A robot joint counts its motor's turns with two magnets: one on the motor shaft, one in a wheel geared to it. This gear sits on the shaft and drives the wheel.

The wheel is acetal, with 36 teeth, module 0.4, 20°, no profile shift, each tooth thinned by 0.06 mm. Its axis is 11.8 mm away. The two angles together may repeat only after 36 shaft turns, and the wheel's angle must be true within 5°.

The shaft's brass hub offers a knurled seat, 5.58 mm across and 1.8 mm long, ending at a 6 mm shoulder. A fixed web lies 0.3 mm beyond that shoulder. The gear is pushed on by hand press at the end of assembly. It runs dry at up to 3,500 rpm with almost no load. Quantity: 1,000 a year.

Centre distance and module set the tooth count: 2 x 11.8 / 0.4 - 36 = 23. It shares no factor with 36, so the pair of angles repeats only after 36 turns, as asked.

Acetal suits a dry, fast and nearly unloaded mesh, and it stretches over a knurl without cracking. The gear is turned from rod and hobbed, which needs no mould for 1,000 a year.

Its teeth are thinned by 0.06 mm as well, so the mesh can't bind when the plastic swells or warms. Together with the wheel's thinning that is 0.12 mm of play. At the wheel's 7.2 mm pitch radius it makes about 1°, well within the 5° allowed.

The bore is 5.5 mm, 0.08 mm tight on the knurl. Between bore and tooth root 1.35 mm of wall remains. The face is 1.8 mm, the full length of the seat.

The model, in CadQuery:

```python
"""Encoder pinion."""

from math import acos, cos, degrees, pi, radians, sin, tan
import cadquery as cq

EDGE = 0.2
ENCODER_MODULE = 0.4
PINION_TEETH = 23
ENCODER_BACKLASH = 0.06
ENCODER_FACE = 1.8
ENCODER_BORE = 5.5
PRESSURE_ANGLE = 20


def polar(radius, angle):
    return radius * cos(radians(angle)), radius * sin(radians(angle))


def flank(module, teeth, shift, thinning, root_d, tip_d):
    """(radius, half angle) up one flank of an involute tooth."""
    alpha, pitch_r = radians(PRESSURE_ANGLE), module * teeth / 2
    base_r = pitch_r * cos(alpha)
    at_base = (module * (pi / 2 + 2 * shift * tan(alpha)) - thinning) / (2 * pitch_r) + tan(alpha) - alpha
    start = max(root_d / 2, base_r)
    radii = [start + (tip_d / 2 - start) * f for f in (0, 0.1, 0.3, 0.6, 1)]
    return [(r, degrees(at_base - tan(acos(base_r / r)) + acos(base_r / r))) for r in radii]


def gear_outline(module, teeth, shift, thinning, tip_d):
    """An involute gear with a tooth on X."""
    root_d = module * (teeth - 2.5 + 2 * shift)
    side, step = flank(module, teeth, shift, thinning, root_d, tip_d), 360 / teeth
    foot_r, foot = side[0]
    undercut = foot_r > root_d / 2
    gear = cq.Workplane("XY").moveTo(*polar(root_d / 2, -foot))
    for a in (i * step for i in range(teeth)):
        if undercut:
            gear = gear.lineTo(*polar(foot_r, a - foot))
        gear = gear.spline([polar(r, a - half) for r, half in side[1:]], includeCurrent=True)
        gear = gear.threePointArc(polar(tip_d / 2, a), polar(tip_d / 2, a + side[-1][1]))
        gear = gear.spline([polar(r, a + half) for r, half in side[-2::-1]], includeCurrent=True)
        if undercut:
            gear = gear.lineTo(*polar(root_d / 2, a + foot))
        gear = gear.threePointArc(polar(root_d / 2, a + step / 2), polar(root_d / 2, a + step - foot))
    return gear.close()


def encoder_blank(teeth):
    tip_d = ENCODER_MODULE * (teeth + 2)
    return (
        cq.Workplane("XY")
        .circle(tip_d / 2)
        .extrude(ENCODER_FACE)
        .faces(">Z")
        .edges()
        .chamfer(EDGE)
        .faces(">Z")
        .workplane()
        .hole(ENCODER_BORE)
    )


teeth = PINION_TEETH

# The toothed profile runs past the blank, which sets the tip diameter
over_d = ENCODER_MODULE * (teeth + 2.1)
toothed = gear_outline(ENCODER_MODULE, teeth, 0, ENCODER_BACKLASH, over_d).extrude(ENCODER_FACE)

result = encoder_blank(teeth).intersect(toothed)
```
